- Carries one end of the bridge on which a fan hangs inside its case; a second one faces it on the opposite wall.
- Datum: centre of the case's underside, y towards this wall, z up.
- Case wall: inner face at y = 189, with 4.2 mm holes at z = 11 (x = 0 and ±45) and z = 20 (x = ±22.5).
- At the wall's foot a ledge runs inward to y = 170; its bend ends at z = 2.
- Bridge: comes up through the opening between the ledges. Its flat top stops at z = 29 and ends at y = 164, with 4.5 mm holes for M4 screws at x = ±32, y = 156. They are driven from below, and no hand or spanner reaches above.
- Weight: motor 1.0, bridge 0.6, diffuser 0.3, wheel and small parts 0.3 kg; 2.2 kg or 11 N per bracket.
- Indoor air of 5 to 40 °C, upstream of the filter, never wiped.
- 4,000 a year.

The bridge must be short enough to pass the ledges, so something has to reach out over them to meet it. An angle does this with one fold. It is laser cut and bent from 1.5 mm galvanised steel; inside the case, in dry air and out of reach of cleaning, zinc is protection enough.

The upper leg reaches 42 mm from the wall, to y = 147, and the bridge is screwed up against its underside. Two 5.4 mm holes take clinched M4 nuts, because nobody can hold a loose nut up there.

The screws are 33 mm from the wall: 11 × 33 = 363 N·mm, on 106 × 1.5² / 6 = 40 mm³ only 9 MPa. The leg sags about 0.02 mm.

The wall leg ends at z = 5, 3 mm above the ledge's bend. Its five rivet holes are staggered in two rows. The load tips the bracket about its lower edge, so the upper pair, 15 mm above that edge, holds 363 / 15 = 24 N. The 106 mm width leaves 8 mm beyond the centres of the outer holes.

The part in build123d (millimetres):

```python
"""Bridge bracket. Riveted to the front or rear wall, it reaches past the ledge at the wall's foot. The bridge is screwed up against its z = 0, which is 29 above the case's underside."""

from math import radians, tan
from build123d import *

SIDE = 380
HALF = SIDE / 2
SHEET, THICK_SHEET = 1, 1.5  # folds have an inside radius of one thickness
RIVET_HOLE = 4.2
BRIDGE_Z = 29
BRACKET_W, BRACKET_H, BRACKET_REACH, BRACKET_SCREWS = 106, 24, 42, (64, 312)
BRIDGE_RIVETS = [(22.5 * i, 20 if i % 2 else 11) for i in range(-2, 3)]
M4_CLINCH = 5.4


def bent(*corners, t=SHEET, inside=None):
    """Section of even thickness whose outside runs anticlockwise through the corners."""
    start, *points = map(Vector, corners)
    with BuildSketch() as section:
        with BuildLine():
            for corner, after in zip(points, points[1:]):
                way_in, way_out = (corner - start).normalized(), (after - corner).normalized()
                setback = ((inside or t) + t) * tan(radians(way_in.get_angle(way_out) / 2))
                flat = Line(start, corner - way_in * setback)
                start = corner + way_out * setback
                TangentArc(flat @ 1, start, tangent=way_in)
            Line(start, points[-1])
            offset(amount=t, side=Side.LEFT)
        make_face()
    return section.sketch


y = HALF - SHEET
with BuildPart() as bracket:
    with BuildSketch(Plane.YZ):
        add(bent((y, -BRACKET_H), (y, THICK_SHEET), (y - BRACKET_REACH, THICK_SHEET), t=THICK_SHEET))
    extrude(amount=BRACKET_W / 2, both=True)
    with Locations(Plane.XZ.offset(-y)), Locations((0, -BRIDGE_Z)), Locations(BRIDGE_RIVETS):
        Hole(RIVET_HOLE / 2)
    with GridLocations(*BRACKET_SCREWS, 2, 2):
        Hole(M4_CLINCH / 2)

result = bracket.part
```
